- Rating plate for a 200 W, 48 V motor; buyers and depots read type, ratings and serial number from it.
- It sticks to a cast cover that is slightly conical: 29.95 mm radius at the mouth, narrowing by 0.7° a side.
- Free surface: from 5 to 45 mm behind the mouth and 100 mm round, on the side away from the cables.
- The text should be readable from one side without turning the motor.
- The cover gets hot, up to about 100 °C, and is wiped and splashed.
- 5,000 a year.

Polyester film stands the heat and the wiping, and at 0.2 mm it bends round a 30 mm radius by hand. It is cut flat on a steel-rule die, the cheapest tool for a plain rectangle, and takes its curve when it is stuck on.

The size is 25 mm along the motor by about 33 mm round it. That wraps 64° of the cover, so both edges still face a reader standing at the side. A longer strip would carry its ends out of sight.

The cover narrows by 0.3 mm in radius over the label's 25 mm. Over 64° the two curved edges would differ by only 0.34 mm, so a straight-sided blank lies down well enough.

The model, in CadQuery:

```python
"""Label.  Its middle lies at the origin, and it curves down round the y axis."""

from math import cos, radians, sin, tan
import cadquery as cq

COVER_D = 59.9
COVER_DRAFT = 0.7
LABEL_FROM, LABEL_L, LABEL_ARC, LABEL_T = 8.5, 25, 64, 0.2


def slope(angle):
    return tan(radians(angle))


LABEL_R = COVER_D / 2 - (LABEL_FROM + LABEL_L / 2) * slope(COVER_DRAFT) + 0.03


def arc_end(radius):
    angle = radians(LABEL_ARC / 2)
    return radius * sin(angle), radius * cos(angle) - LABEL_R


outer_x, outer_z = arc_end(LABEL_R + LABEL_T)
inner_x, inner_z = arc_end(LABEL_R)

label = (
    cq.Workplane("XZ")
    .moveTo(outer_x, outer_z)
    .threePointArc((0, LABEL_T), (-outer_x, outer_z))
    .lineTo(-inner_x, inner_z)
    .threePointArc((0, 0), (inner_x, inner_z))
    .close()
    .extrude(LABEL_L / 2, both=True)
)

result = label
```
